- Supports the upper run of a conveyor belt under a loaded tray.
- Datum: centre of the conveyor; x along the belt's travel, z = 0 at the belt's underside.
- Side rails: inner faces 436 mm apart. They may be cut into by up to 5 mm.
- End rollers: 38 mm across, axes at x = ±368.
- The returning belt runs 38 mm below the datum.
- A guide rib runs under the belt's middle: 5 mm wide at the root, 3 at the tip, 3 high.
- Load: 1,100 N, spread. The belt slides at 0.2 m/s, and its drive has only about 225 N to spend.
- 5 to 40 °C, dry.
- 100 a year.

Friction decides the surface: 225 N over 1,100 N allows a coefficient of just 0.2. The bed therefore needs a PTFE coating, of the resin-bonded kind that cures at no more than 200 °C: sintered PTFE is baked near 380 °C, which would anneal the sheet. Under it is 6 mm 5052-H32 sheet, cut by laser.

It is 445.4 wide, so it enters both 5 mm rail grooves with 0.3 to spare at each side and needs no screws. At 670 long it ends 14 mm short of each roller's surface. If the top edges of both ends were square, the loaded belt would scrape over them, and its rib over the groove's mouths. All these edges are therefore rounded by 1 mm, before the bed is coated.

A groove 6 wide and 3.5 deep is milled along the middle for the belt's rib, with 0.5 of play at each side and below. It leaves 2.5 of metal exactly where the plate bends most. With the load spread evenly, 1,100 x 0.436 / 8 = 60 N m on 698 mm³ gives 86 MPa, under half of the sheet's typical yield strength of 193 MPa. Annealed, it would have only about 90, hence the limit on the coating's cure. The sag is about 2 mm if the tray adds no stiffness, 0.6 of it from the groove, and I accept that.

The part in FreeCAD (millimetres):

```python
"""Slider bed."""

import FreeCAD as App
import Part
from FreeCAD import Vector

RAIL_GAP = 436
BED_LENGTH = 670
BED_T = 6
BED_GROOVE = 5
BED_ROUND = 1  # on the edges of both ends, where the loaded belt and its rib run on and off
V_GUIDE, V_PLAY = (5, 3, 3), 0.5  # root, tip and height of the rib inside the belt; it runs in grooves of both rollers and the bed


def block(x, y, z):
    """A block between a pair of heights z; x and y are centred sizes."""
    return Part.makeBox(x, y, z[1] - z[0], Vector(-x / 2, -y / 2, z[0]))


part = block(BED_LENGTH, RAIL_GAP + 2 * BED_GROOVE - 0.6, (-BED_T, 0))
part = part.cut(block(BED_LENGTH, V_GUIDE[0] + 2 * V_PLAY, (-V_GUIDE[2] - V_PLAY, 0))).removeSplitter()
# all edges of each end but the lowest: top, groove's mouth and upright corners
end_edges = [
    e for e in part.Edges
    if abs(e.CenterOfMass.x) > BED_LENGTH / 2 - 0.01 and e.CenterOfMass.z > -BED_T + 0.01
]
part = part.makeFillet(BED_ROUND, end_edges)

result = part
Part.show(result)
```
